An intermediate shaft is needed for a robot's spur gearboxes. Each arm has two such boxes, so 6,000 a year.

1. Datum: the inner end of the lower taper roller bearing. That bearing (25 bore, 15 wide) lies below it; a second one starts 88 mm above.
2. Torque comes in through a wheel of 36 mm bore, which sits from 20 to 42 mm.
3. The shaft drives a wheel of module 3, pressure angle 25°, shift −0.25, with teeth from 46 to 86 mm. It must give 17 teeth, shifted +0.25, with 0.06 mm taken off for backlash.
4. Another shaft's wheel turns between 5 and 17 mm, and its rim comes within 16.25 mm of this shaft's axis.
5. Torque is 351 N m rated and 700 at peak, in both directions, at up to 133 rpm.
6. It runs in oil. Tooth flanks can't be ground after hardening.

The passing wheel sets the tightest place. A neck of 30 mm diameter leaves it 1.25 mm, and still holds. At rated torque the lower bearing pushes with some 8 kN, 26 mm from the neck's upper end, and these 210 N m give 79 MPa.

Cutting the pinion from the shaft itself saves a joint where the torque is highest. Its blank is 58.5 mm in diameter and 44 long, so it covers the mating face and ends against the wheel's seat as a shoulder. The material is 16MnCr5, case-hardened for the teeth. They run as hobbed, so the backlash also has to cover distortion.

The wheel's seat is 36.06 mm, a press of 0.06. At a friction of 0.12 it carries about 800 N m, more than the peak. A key 10 wide and 20 long can't stand in for it: the key's straight sides bear on the wheel over only 10 x 3 mm, and at rated torque 19.5 kN would press on them with 650 MPa, more than a plain steel key bears. So the press must carry the peak alone, and may not fall below 0.053 mm. Fixed limits won't hold that: an H7 bore can be 0.025 mm over size, and the 0.035 mm then left carries only some 470 N m. Each seat must therefore be ground to its own wheel's measured bore, 0.055 to 0.065 mm over it, which carries at least 730 N m.

The shaft is turned from bar, keyseated, hobbed and hardened. Only its three seats are then ground: the wheel's, and two journals of 25.03 mm for the bearings.

The model, in build123d:

```python
"""Second shaft. The brief's datum lies at z = 22."""

import math
from typing import NamedTuple
from build123d import *

X, Y, Z = Vector(1, 0, 0), Vector(0, 1, 0), Vector(0, 0, 1)
DRAFT = 1.5


def tight(d):
    """A shaft that is pressed into a steel hub is 0.18% over its bore."""
    return round(1.0018 * d, 2)


def polar(r, angle, centre=(0, 0)):
    return centre[0] + r * math.cos(math.radians(angle)), centre[1] + r * math.sin(math.radians(angle))


def oval(size, centre=(0, 0)):
    """The two end circles of a slot."""
    r = min(size) / 2
    return [(centre[0] + s * (size[0] / 2 - r), centre[1] + s * (size[1] / 2 - r), r) for s in (1, -1)]


def on(point, out=Z, x_dir=None):
    """The place of a piece whose z points along out."""
    return Location(Plane(point, x_dir or (Y if abs(out.X) > 0.9 else X - out * out.X), out))


def tangents(circles, inset=0):
    """The straight stretches of a band laid anticlockwise round circles (u, v, r); a negative r is a hollow."""
    rims = [(Vector(u, v), r - inset) for u, v, r in circles]
    legs = []
    for (a, ra), (b, rb) in zip(rims, rims[1:] + rims[:1]):
        normal = (b - a).normalized().rotate(Axis.Z, -math.degrees(math.acos((ra - rb) / (b - a).length)))
        legs.append((a + normal * ra, b + normal * rb))
    return legs


def outline(circles, inset=0):
    """The sketch inside that band: lines and tangent arcs."""
    legs, edges = tangents(circles, inset), []
    for (start, end), (onward, _) in zip(legs, legs[1:] + legs[:1]):
        edges += [Edge.make_line(start, end), Edge.make_tangent_arc(end, end - start, onward)]
    return Face(Wire(edges))


class Gear(NamedTuple):
    """Spur teeth between two heights along the shaft."""
    module: float
    teeth: int
    low: float
    high: float
    shift: float = 0
    pressure: float = 20
    backlash: float = 0.1  # off this gear's teeth

    @property
    def pitch_r(self):
        return self.module * self.teeth / 2

    @property
    def tip(self):
        return self.module * (self.teeth + 2 + 2 * self.shift)

    @property
    def blank(self):
        return [(self.tip, self.low), (self.tip, self.high)]


class Taper(NamedTuple):
    """A taper roller bearing to ISO 355; the cup's back lies on z = 0."""
    bore: float
    outside: float
    width: float
    cup: float
    fit: float  # interference of both rings

    @property
    def journal(self):
        return self.bore + self.fit

    @property
    def seat(self):
        return self.outside - self.fit

    @property
    def alloy_seat(self):
        """Aluminium grows more than the cup as it warms, so its seat is tighter than one in iron."""
        return round(self.outside - min(max(0.00065 * self.outside, 0.04), 0.09), 2)


SMALL_TAPER = Taper(25, 47, 15, 11.5, 0.03)  # 32005
WRIST_SHIFT, WRIST_PRESSURE = 0.25, 25
FIRST_PLAY = 0.04
SECOND_PLAY = 0.05
LAST_PLAY = 0.06
LAST_FACE = (68, 108)
FIRST_WHEEL = Gear(1, 136, 27, 39, -WRIST_SHIFT, WRIST_PRESSURE, FIRST_PLAY)
SECOND_WHEEL = Gear(2, 68, 42, 64, -WRIST_SHIFT, WRIST_PRESSURE, SECOND_PLAY)
THIRD_PINION = Gear(3, 17, 64, LAST_FACE[1], WRIST_SHIFT, WRIST_PRESSURE, LAST_PLAY)
INNER_CUP = 7
CASE_LID = LAST_FACE[1] + 2
CONE_BACK, OUTER_CUP = INNER_CUP + SMALL_TAPER.width, CASE_LID + SMALL_TAPER.width
SECOND_BORE, SECOND_KEY = 36, (10, 8, 20, 5)
JOURNAL_D = SMALL_TAPER.journal
SECOND_NECK = 30
SECOND_SHAFT = [(0, INNER_CUP + 1), (JOURNAL_D, INNER_CUP + 1, 1), (JOURNAL_D, CONE_BACK), (SECOND_NECK, CONE_BACK), (SECOND_NECK, FIRST_WHEEL.high + 1),
                (SECOND_BORE - 1, SECOND_WHEEL.low - 1), (tight(SECOND_BORE), SECOND_WHEEL.low), (tight(SECOND_BORE), THIRD_PINION.low), *THIRD_PINION.blank,
                (34, THIRD_PINION.high), (34, CASE_LID), (JOURNAL_D, CASE_LID), (JOURNAL_D, OUTER_CUP - 1, 1), (0, OUTER_CUP - 1)]


def broken(profile):
    """(radius, height) points of a turned profile (diameter, height, chamfer)."""
    points = [Vector(p[0] / 2, p[1]) for p in profile]
    out = []
    for k, (point, given) in enumerate(zip(points, profile)):
        cut = given[2] if len(given) > 2 else 0
        out += [point + (points[(k + way) % len(points)] - point).normalized() * cut for way in (-1, 1)] if cut else [point]
    return [(p.X, p.Y) for p in out]


def spin(sketch, axis, mode):
    radial = on(axis.position, axis.direction).x_axis.direction
    revolve(Plane(axis.position, radial, radial.cross(axis.direction)) * sketch, axis, mode=mode)


def turned(profile, axis=Axis.Z, mode=Mode.ADD):
    """Revolves (diameter, height, chamfer) points."""
    spin(Face(Wire.make_polygon(broken(profile))), axis, mode)


def pad(plane, circles, depth, edge=0, inset=0, mode=Mode.ADD, draft=DRAFT):
    """Extrudes an outline with draft and rounds its far edge."""
    near = plane * outline(circles, inset)
    far = plane.offset(depth) * outline(circles, inset + abs(depth) * math.tan(math.radians(draft)))
    solid = Solid.make_loft([near.outer_wire(), far.outer_wire()], True) if draft else Solid.extrude(near, plane.z_dir * depth)
    if edge:
        solid = solid.fillet(edge, solid.faces().sort_by(Axis(plane.origin, plane.z_dir * depth))[-1].edges())
    add(solid, mode=mode)


def keyseat(key, wheel, shaft):
    """The floor of a key's seat in its shaft, and the key's outline."""
    return Plane.YZ.offset(shaft / 2 - key[3]), oval((key[0], key[2]), (0, (wheel.low + wheel.high) / 2))


def teeth(gear):
    """Cuts the involute gaps of a gear; a tooth stands on +x."""
    pressure = math.radians(gear.pressure)
    base, root = gear.pitch_r * math.cos(pressure), gear.tip / 2 - 2.25 * gear.module
    start, end = max(base, root), gear.tip / 2 + 0.2
    thick = gear.module * (math.pi / 2 + 2 * gear.shift * math.tan(pressure)) - gear.backlash

    def flank(r, way):
        roll = math.acos(min(base / r, 1))
        half = thick / (2 * gear.pitch_r) + math.tan(pressure) - pressure - math.tan(roll) + roll
        return polar(r, way * (180 / gear.teeth - math.degrees(half)))

    with BuildSketch() as gap:
        with BuildLine():
            for way in (1, -1):
                Spline(*(flank(start + (end - start) * (k / 6) ** 1.5, way) for k in range(7)))
                if root < base:
                    Line(flank(root, way), flank(base, way))
            Line(flank(root, 1), flank(root, -1))
            Polyline(flank(end, 1), (end + 1, 0), flank(end, -1))
        make_face()
    cutter = Solid.extrude(gap.face(), Z * (gear.high - gear.low))
    add([Pos(0, 0, gear.low) * Rot(0, 0, 360 * (k + 0.5) / gear.teeth) * cutter for k in range(gear.teeth)], mode=Mode.SUBTRACT)


profile = SECOND_SHAFT
gear = THIRD_PINION
wheel = SECOND_WHEEL
seat = SECOND_BORE
key = SECOND_KEY

with BuildPart() as shaft:
    turned(profile)
    teeth(gear)
    pad(*keyseat(key, wheel, seat), key[1], mode=Mode.SUBTRACT, draft=0)

result = shaft.part
```
